At the foot of a panel lifter's mast, a pair of link plates pushes against a 16 mm pin, and this part carries that pin. Take the pin's centre as datum. The mast's 60 x 60 mm end plate has its underside 19 mm above it, centred on it. A welded apron plate has its rear face 22 mm ahead and its lower edge 3 mm above the datum. The links' inner faces are 28.4 mm apart. Two flanged bushes, 18 mm outside, enter 11 mm from each side, with flanges 1 mm thick. The worst push is 16.5 kN, directed forward and 25 degrees upward, and the links swing about 23 degrees under load. Indoor use, 200 a year.

The push always points forward and up, so the metal belongs there. The lug's root runs along the end plate for 52 mm, from the apron's face to the plate's rear edge. Its straight front edge stands against the apron, which backs it up. Below the pin, where nothing pulls, a 17 mm radius round the hole is enough.

The thickness is 25 mm. It seats both bushes with 3 mm between them, and with their flanges it leaves 0.7 mm to each link. The forward part of the push, 15 kN at 19 mm, bends the root with 284 N·m, only about 25 MPa.

The profile is laser-cut from S355, which welds readily to the mast. Welding would distort a finished bore, so the 18 mm seat is drilled and reamed in the welded mast.

The part in build123d (millimetres):

```python
"""Mast lug, under the mast's end plate. The origin is on the pin's axis, at one side face of the lug; x points to the rear and y up."""

import math
from build123d import *

STRUT_HEAD = Vector(-240, 292)
STRUT_BUSH = (16, 18, 12, 24)
MAST_W = 60
MAST_Z = 319
SOLE_T, LUG_T, LUG_R, LUG_REACH = 8, 25, 17, 30
APRON_T = 8


def belt(*wheels):
    """An outline that runs anticlockwise round circles (x, y, r) like a belt; a negative radius is a hollow corner."""
    runs = []
    for (x, y, r), (u, v, s) in zip(wheels, wheels[1:] + wheels[:1]):
        way = math.atan2(v - y, u - x) + math.asin((r - s) / math.hypot(u - x, v - y))
        out = Vector(math.sin(way), -math.cos(way))
        runs.append((Vector(x, y) + out * r, Vector(u, v) + out * s))
    with BuildSketch() as outline:
        with BuildLine():
            for (a, b), (c, _) in zip(runs, runs[1:] + runs[:1]):
                Line(a, b)
                if (c - b).length > 1e-6:
                    TangentArc(b, c, tangent=(b - a).normalized())
        make_face()
    return outline.sketch


def plate_with_holes(outline, thickness, holes):
    """holes are (spot, diameter)."""
    with BuildPart() as plate:
        extrude(outline, thickness)
        for spot, d in holes:
            with Locations(spot):
                Hole(d / 2)
    return plate.part


top, front = MAST_Z - SOLE_T - STRUT_HEAD.Y, APRON_T - MAST_W / 2
outline = belt((front, top, 0), (front, 6, 0), (0, 0, LUG_R), (LUG_REACH, top, 0))

result = plate_with_holes(outline, LUG_T, [((0, 0), STRUT_BUSH[1])])
```
